Hold the rear of the starboard lift boom under a drone's wing, removable with hand tools. One per aircraft, 100 a year.

Datum: the bolt line, directly above the boom's axis. The boom is a 28 mm thin-walled tube, 21 mm below the wing. Two M5 bolts go up into the wing, 22 mm inboard and 29 mm outboard. Each has a metal sleeve, 7 mm outside and 7.8 mm long, that passes the 0.8 mm skin and stands on metal. A 6 mm locating hole lies between them at the datum. The tube has a level 3.1 mm cross hole 43 mm aft, for a 3 mm pin that keeps it from rolling.

Room ends 57 mm aft at the trailing edge and 58 mm outboard at a wing joint. Round the tube, a 35 mm sleeve ends 12.4 mm forward. A single rotor at full thrust, 106 N, pushes up here with 360 N or pulls down with 340 N, as the front mount's bolts lie only 184 mm forward.

Thin tube dislikes point loads, so the grip is long: a 67 mm collar, 38 mm outside, with a 28.2 mm bore. A 1.5 mm slit underneath and a lug for one M4 screw close it on the tube. A 3.1 mm hole in the inboard wall takes the pin that sets the roll angle.

The collar grows into a 7 mm foot, which with the 0.8 mm skin matches the sleeves' length. Bolt preload therefore runs through metal and the nylon does not creep under it. Recesses of 10.5 mm clear the bolt heads. A 5.7 mm peg with a chamfered tip finds the locating hole, so the boom is in place before a bolt is started.

The 340 N pull is shared by two bolts, a light load for PA12 of this thickness: the inboard one, nearer the axis, takes 193 N at 9 mm from the collar's block, which bends its 16 mm wide tab to 13 MPa, against a strength of some 45 MPa. Outboard, the foot spreads fore and aft of its bolt. Collar, foot and lug lie in different directions, which powder printing builds without tooling at 100 a year.

CAD program (build123d, mm):

```python
"""Starboard rear mount.

The origin is above the boom's axis on the wing's flat underside, at the leading edge: 248.1 mm forward of the bolt line.
x runs to port, y aft, z up. boom_mount builds the port twin, which is mirrored at the end.
"""

from functools import cache
from build123d import *

BOND = 0.1
CLEAR = {2: 2.4, 2.2: 2.6, 2.5: 2.9, 2.9: 3.3, 3: 3.4, 4: 4.5, 5: 5.5, 6: 6.6}  # clearance holes, ISO 273 medium
HARDPOINT_Y = (63.8, 248.1)
BOOM_Z = -21
BOOM_D = 28
MOUNT_D, MOUNT_BOLTS, MOUNT_SLEEVE = 38, (-22, 29), (7, 0.9)
CLOCK_PIN = (3, 6)  # sets a collar upright on its tube
FRONT_FOOT = ((0, 2), (38, 2), (50, 88), (29, 88), (25, 72), (0, 72))
REAR_FOOT = ((0, 236), (22, 236), (22, 224), (39, 224), (36, 303), (0, 303))
CLAMP_W, CLAMP_SLIT = 14, 1.5
ON = (Align.CENTER, Align.CENTER, Align.MIN)
X, Y, Z = Vector(1, 0, 0), Vector(0, 1, 0), Vector(0, 0, 1)


def peg(at, along, d, length, mode=Mode.ADD):
    with Locations(Plane(at, z_dir=along)):
        Cylinder(d / 2, length, align=ON, mode=mode)


def bore(at, along, d, depth, lead_in=0):
    peg(at, along, d, depth, Mode.SUBTRACT)
    if lead_in:
        with Locations(Plane(at, z_dir=along)):
            Cone(d / 2 + lead_in, d / 2, lead_in, align=ON, mode=Mode.SUBTRACT)


def block(xs, ys, zs, mode=Mode.ADD):
    with Locations(tuple(sum(ends) / 2 for ends in (xs, ys, zs))):
        Box(*(abs(b - a) for a, b in (xs, ys, zs)), mode=mode)


def window(x, y, width, length, radius=8, mode=Mode.ADD):
    with Locations((x, y)):
        RectangleRounded(width, length, radius, mode=mode)


def outline(*points, mode=Mode.ADD):
    """A polygon through these corners, whichever way round they run."""
    area = sum(a[0] * b[1] - a[1] * b[0] for a, b in zip(points, points[1:] + points[:1]))
    Polygon(*(points if area > 0 else points[::-1]), align=None, mode=mode)


MOUNT_PIN_Y = REAR_FOOT[-1][1] - 12
CLOCK_HOLE = CLOCK_PIN[0] + BOND
CLAMP_Z = BOOM_Z - MOUNT_D / 2 - 4
MOUNT_SPANS = ((FRONT_FOOT[0][1], FRONT_FOOT[-1][1]), (REAR_FOOT[0][1], REAR_FOOT[-1][1]))
FOOT_T = 7


@cache
def boom_mount(k):
    """A slit collar with a foot that is bolted under the wing on both sides of the tube; 0 is the front one."""
    (front, rear), y = MOUNT_SPANS[k], HARDPOINT_Y[k]
    middle = (front + rear) / 2
    with BuildPart() as mount:
        peg((0, front, BOOM_Z), Y, MOUNT_D, rear - front)
        block((-13, 16), (front, rear), (BOOM_Z, 0))
        with BuildSketch(Plane.XY.offset(-FOOT_T)) as foot:
            outline(*(FRONT_FOOT, REAR_FOOT)[k])
            fillet(foot.vertices().filter_by_position(Axis.X, 28, 60), 3)
            window(MOUNT_BOLTS[0] / 2, y, 13 - MOUNT_BOLTS[0], 16, 6)
        extrude(amount=FOOT_T)
        block((-CLAMP_W / 2, CLAMP_W / 2), (middle - 14, middle + 14), (CLAMP_Z - 5, BOOM_Z))
        bore((0, front, BOOM_Z), Y, BOOM_D + 2 * BOND, rear - front, 0.6)
        block((-CLAMP_SLIT / 2, CLAMP_SLIT / 2), (0, 400), (-60, BOOM_Z), Mode.SUBTRACT)
        bore((-CLAMP_W, middle, CLAMP_Z), X, CLEAR[4], 2 * CLAMP_W)
        for x in MOUNT_BOLTS:
            bore((x, y, 0), -Z, MOUNT_SLEEVE[0] + BOND, FOOT_T)
            bore((x, y, -FOOT_T), -Z, 10.5, 40)
        if k:
            bore((0, MOUNT_PIN_Y, BOOM_Z), -X, CLOCK_HOLE, MOUNT_D)
        peg((0, y, 0), Z, 5.7, 6)
        chamfer(mount.edges().sort_by(Axis.Z)[-1], 0.8)
    return mount.part


piece = boom_mount(1)

with BuildPart() as twin:
    add(piece)
    mirror(about=Plane.YZ, mode=Mode.REPLACE)

result = twin.part
```
